The front shell of a child's infrared gamepad guides 17 keys and carries the circuit board. Positions are (sideways, up) from its centre, depths from the seam. Two round key groups lie at (±37.8, 0), each with a 13.2 mm centre key and four quarter sectors of radius 8.9 to 18.8 mm, 2.3 mm apart. Bar keys, 13.6 x 6.4 mm, lie at ±19.6 and ±35.4, 26.2 down; oval ones, 13.5 x 7 mm, at (±49.5, -25.5), upright with their tops leaning 10° inward; an 18 mm dome at (0, 2.4). Key flanges are 0.8 mm wide and must stop 13.2 mm from the seam. The board's key side lies at 7.6 mm, with screws at (±17.8, 11), (±21, -17) and (±53.5, -15.5). The back shell's screws come at (±48, 25) and (±53.7, -47.7). Tips 20.8 mm across close both grips, and an infrared window sits at the top. Two lenses, 114° arcs of radius 11 to 14 mm, flank the dome. 50,000 a year; it gets dropped.

Seventeen key openings in a curved shell, at this number, mean injection moulding. White ABS takes falls and needs no paint.

The flanges set the depth: with a 1.8 mm wall, an inner face at 13.2 mm puts the outer one at 15 mm. The shoulders lie lower, at 11 mm, which thins the shell where the fingers wrap round it.

Each opening is 0.2 mm larger than its key all round. Between two sector keys that leaves a strip of 2.3 - 0.4 = 1.9 mm, a little narrower than it is thick: a raised disc round each group brings the wall there to 1.8 + 0.5 = 2.3 mm. The flanges, wider than the openings, keep the keys in without clips.

Six bosses end at 7.6 mm and carry the board, so thumb pressure passes from the keys into this shell. Four more take the back's screws. Ribs in the grips stand behind the tips' flanges, which are trapped when the shells close. Raised plates and serrated edges decorate the shoulders.

CAD program (FreeCAD, mm):

```python
"""Gamepad front. x is the depth from the seam, toward the player; y runs sideways and z up from its centre."""

import math
import FreeCAD as App
import Part
from FreeCAD import Vector

WALL = 1.8


def solve(rows):
    """The solution of linear equations; each row ends in its right side, a number or a Vector."""
    rows = [list(row) for row in rows]
    for i in range(len(rows)):
        rows[i] = [v * (1 / rows[i][i]) for v in rows[i]]
        rows = [row if k == i else [v - p * row[i] for v, p in zip(row, rows[i])] for k, row in enumerate(rows)]
    return [row[-1] for row in rows]


def handles(points):
    """Bezier handles of the curve that runs through the points."""
    n = len(points) - 1
    return solve([*(math.comb(n, j) * (i / n) ** j * (1 - i / n) ** (n - j) for j in range(n + 1)), p] for i, p in enumerate(points))


def patches(net, columns):
    """The smooth faces between the creases of a net, each with the net's rows and columns that it covers, and the handles of its rows."""
    count = len(net[0])
    for i in range(len(net) - 1):
        for j0, j1 in zip(columns, columns[1:] + [count]):
            rows, cols = (i, i + 1), [j % count for j in range(j0, j1 + 1)]
            lines = [handles([net[row][j] for j in cols]) for row in rows]
            surface = Part.BezierSurface()
            surface.increase(len(cols) - 1, 1)
            for v, line in enumerate(lines):
                for u, p in enumerate(line):
                    surface.setPole(u + 1, v + 1, p)
            yield surface.toShape(), rows, cols, lines


def bezier(points):
    curve = Part.BezierCurve()
    curve.setPoles(points)
    return curve.toShape()


def sculpt(form, wall=0.0):
    """The solid of a form, with flat ends; its walls and its top move inward by wall."""
    net, columns = form
    last = len(net) - 1
    pushes = {(i, j): [] for i, ring in enumerate(net) for j in range(len(ring))}
    for face, rows, cols, _ in patches(net, columns):
        for a, i in enumerate(rows):
            for b, j in enumerate(cols):
                # the outlines run clockwise, so these normals point inward
                pushes[i, j].append((face.normalAt(b / (len(cols) - 1), a), wall, 1))
    for j in range(len(net[0])):
        pushes[0, j].append((Vector(1, 0, 0), 0, 1e8))
        pushes[last, j].append((Vector(1, 0, 0), -wall, 1e8))
    for (i, j), push in pushes.items():
        sums = [[sum(w * n[r] * n[c] for n, _, w in push) + 0.01 * (r == c) for c in range(3)] + [sum(w * n[r] * d for n, d, w in push)] for r in range(3)]
        moved = net[i][j] + Vector(*solve(sums))
        net[i][j] = Vector(moved.x * (i > 0), moved.y, moved.z)
    faces, bottom, top = [], [], []
    for face, rows, cols, lines in patches(net, columns):
        faces.append(face)
        if rows[0] == 0:
            bottom.append(bezier(lines[0]))
        if rows[1] == last:
            top.append(bezier(lines[1]))
    return Part.Solid(Part.Shell(faces + [Part.Face(Part.Wire(rim)) for rim in (bottom, top)]))


def side(x=0.0):
    """The sketch plane parallel to the seam at x: its x is the part's y, its y the part's z."""
    return App.Placement(Vector(x, 0, 0), App.Rotation(Vector(1, 1, 1), 120))


def grown(outline, by):
    """A polygon with every side moved outward."""
    points = [Vector(*p) for p in outline]
    sides = list(zip(points, points[1:] + points[:1]))
    turn = math.copysign(1, sum(a.cross(b).z for a, b in sides))
    normals = [(b - a).normalize().cross(Vector(0, 0, turn)) for a, b in sides]
    return [p + (a + b) * (by / (1 + a.dot(b))) for p, a, b in zip(points, normals[-1:] + normals, normals)]


def both(half):
    """An outline from its right half."""
    return [*half, *((-y, z) for y, z in half[::-1])]


def polygon(points):
    return Part.Face(Part.makePolygon(points + points[:1]))


def prism(outline, plane, depth, draft=0.0):
    """A polygon drawn out from a plane (backward if depth is negative); it shrinks by its draft."""
    near = grown(outline, 0)
    far = [p + Vector(0, 0, depth) for p in grown(outline, -abs(depth) * math.tan(math.radians(draft)))]
    sides = [[a, b, d, c] for a, b, c, d in zip(near, near[1:] + near[:1], far, far[1:] + far[:1])]
    return Part.Solid(Part.Shell([polygon([plane.multVec(p) for p in loop]) for loop in (near, far, *sides)]))


def turned(profile, plane, at=(0, 0)):
    """A profile of (radius, height) revolved about the plane's normal through at."""
    solid = polygon([Vector(r, 0, h) for r, h in profile]).revolve(Vector(0, 0, 0), Vector(0, 0, 1), 360)
    return solid.transformed((plane * App.Placement(Vector(*at, 0), App.Rotation())).toMatrix())


def post(d, start, end, plane, at=(0, 0), draft=0.0):
    """A round post or hole, d across at start; toward end it narrows by its draft."""
    return turned([(0, start), (d / 2, start), (d / 2 - abs(end - start) * math.tan(math.radians(draft)), end), (0, end)], plane, at)


def polar(r, angle):
    return Vector(r * math.cos(angle), r * math.sin(angle), 0)


KEY_HOLE = 4  # depth of the openings


def drawn(curves):
    """The opening with this outline."""
    return Part.Face(Part.Wire([c.toShape() for c in curves])).extrude(Vector(0, 0, KEY_HOLE))


def uprights(solid):
    return [e for e in solid.Edges if abs(e.CenterOfMass.z - KEY_HOLE / 2) < 0.1]


def sector(inner, outer, span, web=0.0, gap=0.0):
    """The opening for a piece of a ring about the origin, its middle on +x, with a gap all round."""
    inner, outer, web = inner - gap, outer + gap, web - 2 * gap
    a, b = (math.radians(span / 2) - math.asin(web / 2 / r) for r in (inner, outer))
    solid = drawn([
        Part.Arc(polar(outer, -b), polar(outer, 0), polar(outer, b)),
        Part.LineSegment(polar(outer, b), polar(inner, a)),
        Part.Arc(polar(inner, a), polar(inner, 0), polar(inner, -a)),
        Part.LineSegment(polar(inner, -a), polar(outer, -b))])
    return solid.makeFillet(0.7 + gap, uprights(solid))


PILOT, SMALL_PILOT = 2.1, 1.75
BOSS = 5


def boss(at, top, d=BOSS, pilot=PILOT):
    """A boss along x that starts at top, cored down to the wall."""
    lean = 45 * math.tan(math.radians(0.6))
    return turned([(pilot / 2 + 0.04, top), (d / 2, top), (d / 2 + lean, top + 45), (pilot / 2 + 0.04 - lean, top + 45)], side(), at)


def boss_half(skin, room, ribs, screws):
    """A half shell on +x that takes the screws."""
    return skin.cut(room.cut(ribs + [boss(at, reach) for at, reach in screws.items()]))


def rivet(x, y, z):
    """A small dome on a face that looks toward +x."""
    return turned([(0, x - 1), (1.9, x - 1), (1.7, x + 0.3), (1.1, x + 0.9), (0, x + 1.1)], side(), (y, z))


PAD_WING = [(26, 31), (33, 38.5), (52, 30.5), (64, 22.5), (67, -1), (74.5, -46), (60, -47.5), (54, -32.5)]
PAD_FACE = [(20, 20.5), (38, 25.5), (56, 18.5), (63, 0), (59.5, -36.5), (43, -36.5), (38, -34.5)]
WING_X = 11
FACE_X = 15
GRIP, GRIP_SPLAY = (51, -35), 12
GRIP_PROFILE = [(0, -9), (11.5, -9), (12.4, -3), (14.6, 0.5), (14.6, 5.5), (13, 6.3), (13, 9.4), (16, 10.6), (16, 16), (13.2, 17), (13, 21.9), (8, 23.1), (0, 23.1)]
TIP_D = 20.8
TIP_AT = 19
KEY_WHEEL, KEY_RADII, KEY_WEB = 37.8, (6.6, 18.8), 2.3  # middle of a round pad; its centre key, its rim; between two keys
BAR_KEY, BAR_KEYS, BAR_Z = (13.6, 6.4), (19.6, 35.4), -26.2
OVAL_KEY, OVAL_AT, OVAL_TILT = (13.5, 7), (49.5, -25.5), 10
DOME = (0, 2.4)
DOME_D = 18
ARC_RADII, ARC_SPAN, ARC_DROP = (11, 14), 114, 18  # the two lenses round the dome
KEY_X = FACE_X - WALL - 1
PAD_TABS = [[(11, 19), (12, 16), (5.5, 12.2)], [(2.8, -8), (4.3, -18.5)], [(9.6, -21), (9.6, -31)]]  # raised: above and below the dome, and the name plate
PAD_GUARD = [(28.8, 31), (33.4, 36.1), (51, 28.6), (62, 21.3), (64.8, -1), (59, -1), (50, 19), (31, 23)]  # raised plate on each shoulder
PAD_CHEEK, PAD_BRIDGE = [(13.8, 19.5), (21, 19.5), (21, 28.6), (13.8, 28.6)], [(10, 18), (19.5, 18), (27, 16.5), (22.5, 12.8), (8, 14.2)]  # beside the window; from the dome to each round pad
PAD_RIVET = (58.5, 21.3)
PAD_WINDOW = [(9, 31.5), (13, 28.5), (13, 23.5), (9.5, 21)]
PAD_SCREWS = {(way * y, z): 0.5 for way in (1, -1) for y, z in ((48, 25), (53.7, -47.7))}
PAD_BOARD_X = 7.6  # the face of the board that rests on its bosses
PAD_BOARD_SCREWS = [(way * y, z) for way in (1, -1) for y, z in ((17.8, 11), (21, -17), (53.5, -15.5))]


def tiers(half, steps, smooth=()):
    """The form of an outline that draws in by steps of (x, inset)."""
    outline = both(half)
    corners = [j for j in range(len(outline)) if j not in smooth and len(outline) - 1 - j not in smooth]
    return [[Vector(x, p.x, p.y) for p in grown(outline, -by)] for x, by in steps], corners


def grip_plane(way):
    """The frame of a grip: its z runs down the grip, its x toward the back."""
    return App.Placement(Vector(0, way * GRIP[0], GRIP[1]), App.Rotation(Vector(1, 0, 0), way * GRIP_SPLAY) * App.Rotation(Vector(0, 1, 0), 180))


def pad_body(wing, face, inset=0.0):
    """A half of the gamepad, solid, on +x."""
    profile = [(max(p.x, 0) * (r > 0), p.y) for p, (r, _) in zip(grown(GRIP_PROFILE, -inset * 0.8), GRIP_PROFILE)]
    pad = sculpt(tiers(PAD_WING, ((0, 0), (wing - 2, 0.5), (wing, 2))), inset)
    pad = pad.fuse(sculpt(tiers(PAD_FACE, ((0, 0), (face - 1.5, 0.6), (face, 2)), (1, 2)), inset)).removeSplitter()
    front_half = Part.makeBox(30, 180, 90, Vector(0, -90, -90))
    return pad.fuse([turned(profile, grip_plane(way)).common(front_half) for way in (1, -1)]).removeSplitter()


def pad_ribs():
    """Behind each tip's flange."""
    return [turned([(9.6, TIP_AT - 1.35), (12, TIP_AT - 1.6), (12, TIP_AT), (9.6, TIP_AT - 0.25)], grip_plane(way)) for way in (1, -1)]


def pad_notches():
    return [post(TIP_D + 0.2, TIP_AT, 24, grip_plane(way)) for way in (1, -1)]


def serrations(high):
    return [prism([(way * (y - 1), z + 2), (way * (y + 0.9), z - 1.5), (way * (y - 0.5), z - 2)], side(), high, 1.5) for way in (1, -1) for y, z in ((68.2 + 0.8 * k, -8 - 4.8 * k) for k in range(6))]


def round_key(d, gap):
    return Part.makeCylinder(d / 2 + gap, KEY_HOLE)


def bar_key(gap):
    length, width = BAR_KEY[0] + 2 * gap, BAR_KEY[1] + 2 * gap
    solid = Part.makeBox(length, width, KEY_HOLE, Vector(-length / 2, -width / 2, 0))
    solid = solid.makeFillet(BAR_KEY[1] / 2 - 0.1 + gap, [e for e in uprights(solid) if e.CenterOfMass.x > 0])
    return solid.makeFillet(0.7 + gap, [e for e in uprights(solid) if e.CenterOfMass.x < 0])


def oval_key(gap):
    h, r = (OVAL_KEY[0] - OVAL_KEY[1]) / 2, OVAL_KEY[1] / 2 + gap
    return drawn([
        Part.LineSegment(Vector(-h, -r, 0), Vector(h, -r, 0)),
        Part.Arc(Vector(h, -r, 0), Vector(h + r, 0, 0), Vector(h, r, 0)),
        Part.LineSegment(Vector(h, r, 0), Vector(-h, r, 0)),
        Part.Arc(Vector(-h, r, 0), Vector(-h - r, 0, 0), Vector(-h, -r, 0))])


def on_face(solid, at, turn=0.0, x=KEY_X):
    return solid.transformed((side(x) * App.Placement(Vector(*at, 0), App.Rotation(Vector(0, 0, 1), turn))).toMatrix())


KEYS = {  # name: opening for a gap, and (y, z), turn of each copy
    "Sector key": (lambda gap: sector(KEY_RADII[0] + KEY_WEB, KEY_RADII[1], 90, KEY_WEB, gap), [((way * KEY_WHEEL, 0), turn) for way in (-1, 1) for turn in range(0, 360, 90)]),
    "Centre key": (lambda gap: round_key(2 * KEY_RADII[0], gap), [((way * KEY_WHEEL, 0), 0) for way in (-1, 1)]),
    "Bar key": (bar_key, [((way * y, BAR_Z), 90 - 90 * way * out) for way in (-1, 1) for y, out in zip(BAR_KEYS, (-1, 1))]),
    "Oval key": (oval_key, [((way * OVAL_AT[0], OVAL_AT[1]), 90 + way * OVAL_TILT) for way in (-1, 1)]),
    "Power key": (lambda gap: round_key(DOME_D, gap), [(DOME, 0)])}
ARC_TURNS = (-ARC_DROP, 180 + ARC_DROP)


def key_holes():
    """The openings of the face: keys and arc lenses."""
    holes = [on_face(shape(0.2), at, turn) for shape, places in KEYS.values() for at, turn in places]
    return holes + [on_face(sector(*ARC_RADII, ARC_SPAN, gap=0.05), DOME, turn) for turn in ARC_TURNS]


def pad_window_way():
    return prism(grown(both(PAD_WINDOW), 0.1), side(WING_X + 0.2), -WING_X - 1, -0.6)


bosses = [boss(at, PAD_BOARD_X, 4.4, SMALL_PILOT) for at in PAD_BOARD_SCREWS]
plates = [prism([(way * y, z) for y, z in outline], side(x - 0.4), high + 0.4, 10) for way in (1, -1) for outline, x, high in ((PAD_GUARD, WING_X, 1), (PAD_CHEEK, WING_X, 1.2), (PAD_BRIDGE, FACE_X, 0.4))]
front = boss_half(pad_body(WING_X, FACE_X).fuse(plates).removeSplitter(), pad_body(WING_X, FACE_X, WALL), pad_ribs() + bosses, PAD_SCREWS)
front = front.fuse([post(2 * KEY_RADII[1] + 4.4, FACE_X - 0.5, FACE_X + 0.5, side(), (way * KEY_WHEEL, 0), 30) for way in (1, -1)]).removeSplitter()
front = front.fuse([prism(both(half), side(FACE_X - 0.4), 1.2, 20) for half in PAD_TABS]).removeSplitter()
front = front.fuse([rivet(WING_X + 1, way * PAD_RIVET[0], PAD_RIVET[1]) for way in (1, -1)] + serrations(WING_X - 3)).removeSplitter()
front = front.cut([*key_holes(), pad_window_way(), *pad_notches()])

result = front.removeSplitter()
Part.show(result)
```
